In a knotting machine, two cut yarn tails must be carried round an axis to form a loop. This part holds them on the way.

Lengths run forward from the closed end of the winder's slot, with the part at rest.
- It is carried by a thin bronze tube, 4.5 mm outside, which slides 10.7 mm forward inside the winder.
- The winder turns it through a slot 1 mm wide, open at the front. The winder's nose is 9 mm in diameter and ends at 15.5 mm.
- The tails are to be held at about 13 mm, between 6 and 8 mm from the axis.
- A leaf spring, 1.8 mm wide, will press them on with 1 N. The tails pull with up to 2 N.
- A fixed guide plate stands 9.5 mm from the axis and must be cleared all the way round.
- Clockwise seen from the front, up to 1,200 rpm. Yarn must not snag or rust-stain.
- 300 a year.

It must reach out through a narrow slot, run forward outside the nose, and end in a seat for the tails. One strip of 0.8 mm stainless does all three, laser cut with a single bend.

A lug in the slot has 0.1 mm of play on each side. Its inner edge, 4.5 mm long, lies on the tube and is soldered there. From the lug a finger 1.8 mm wide runs forward at 6.2 to 8 mm from the axis, 1.7 mm clear of the nose. It is as wide as the leaf spring.

At 13 mm the finger is bent 80 degrees, the way it turns, into a jaw 4 mm long. The jaw's outer corner sweeps a radius of 8.9 mm, which leaves about 0.6 to the guide plate, so it can't be much longer.

A 2 N pull, 7.5 mm from the lug, bends the finger with about 80 MPa, well within what 304 stands.

The laser leaves the edges and the jaw's corners square and sharp, and yarn would snag on them. On finger and jaw they are therefore rounded by 0.2 mm and polished, before the lug is soldered on. The program draws them square, and a comment there calls for this finish.

CAD program (OpenSCAD, mm):

```openscad
// Gripper.

$fn = 96;

GRIPPER_T = 0.8;
GRIPPER_R = [6.2, 8];
GRIPPER_LUG_Y = [3, 7.5];
GRIPPER_KNEE_Y = -4.5;
GRIPPER_BEND = 80;  // the jaw is bent the way it turns
GRIPPER_JAW = 4;
PUSH_TUBE = [4.5, 3.1];

function polar(r, angle, about = [0, 0]) = about + r * [cos(angle), sin(angle)];
function unit(v) = v / norm(v);
function xy(p) = [p[0], p[1]];

// The points of the arc that rounds the corner at p, between its neighbours.
function turn(before, p, after, r) =
    let (
        a = unit(before - p),
        b = unit(after - p),
        half = acos(a * b) / 2,
        centre = p + unit(a + b) * r / sin(half),
        from = p + a * r / tan(half) - centre,
        start = atan2(from[1], from[0]),
        sweep = sign(cross(b, a)) * (180 - 2 * half),
        steps = ceil($fn * abs(sweep) / 360)
    )
    [for (i = [0 : steps]) polar(r, start + sweep * i / steps, centre)];

// A closed profile through corners [u, v] or [u, v, radius].
module outline(corners) {
    n = len(corners);
    polygon([
        for (i = [0 : n - 1])
            let (p = corners[i])
            each len(p) < 3
                ? [p]
                : turn(xy(corners[(i + n - 1) % n]), xy(p), xy(corners[(i + 1) % n]), p[2])
    ]);
}

// A profile in (y, z), t thick about the middle plane.
module plate(t) {
    rotate([90, 0, 90])
        linear_extrude(t, center = true)
            children();
}

// On the gripper's jaw, from its knee, and out from its middle line toward the leaf.
function on_gripper(along, out = 0) =
    polar(out, -GRIPPER_BEND, polar(along, -90 - GRIPPER_BEND, [0, GRIPPER_KNEE_Y]));

// Turns with the winder, slides with the bronze tube, and carries the tails round the axis.
// That axis is z, and forward is -z: the closed end of the winder's slot lies at z = 8.5.
module gripper() {
    t = GRIPPER_T;
    front = GRIPPER_LUG_Y[0];
    rear = GRIPPER_LUG_Y[1];
    inner = GRIPPER_R[0];
    outer = GRIPPER_R[1];
    mitre = t / 2 * tan(GRIPPER_BEND / 2);

    // bent arm and jaw, its top end sunk into the lug
    // finish: all their edges and corners, drawn square here, are rounded by 0.2 and polished
    translate([0, outer, 0])
        rotate([90, 0, 0])
            linear_extrude(outer - inner)
                outline([
                    [t / 2, front],
                    [t / 2, GRIPPER_KNEE_Y - mitre, 2 * t],
                    on_gripper(GRIPPER_JAW, t / 2),
                    on_gripper(GRIPPER_JAW, -t / 2),
                    [-t / 2, GRIPPER_KNEE_Y + mitre, t],
                    [-t / 2, front]
                ]);

    // lug
    plate(t)
        outline([
            [PUSH_TUBE[0] / 2, front],
            [inner, front, 0.8],
            [inner, front - 1],
            [outer, front - 1],
            [outer, rear, 2],
            [PUSH_TUBE[0] / 2, rear]
        ]);
}

gripper();
```
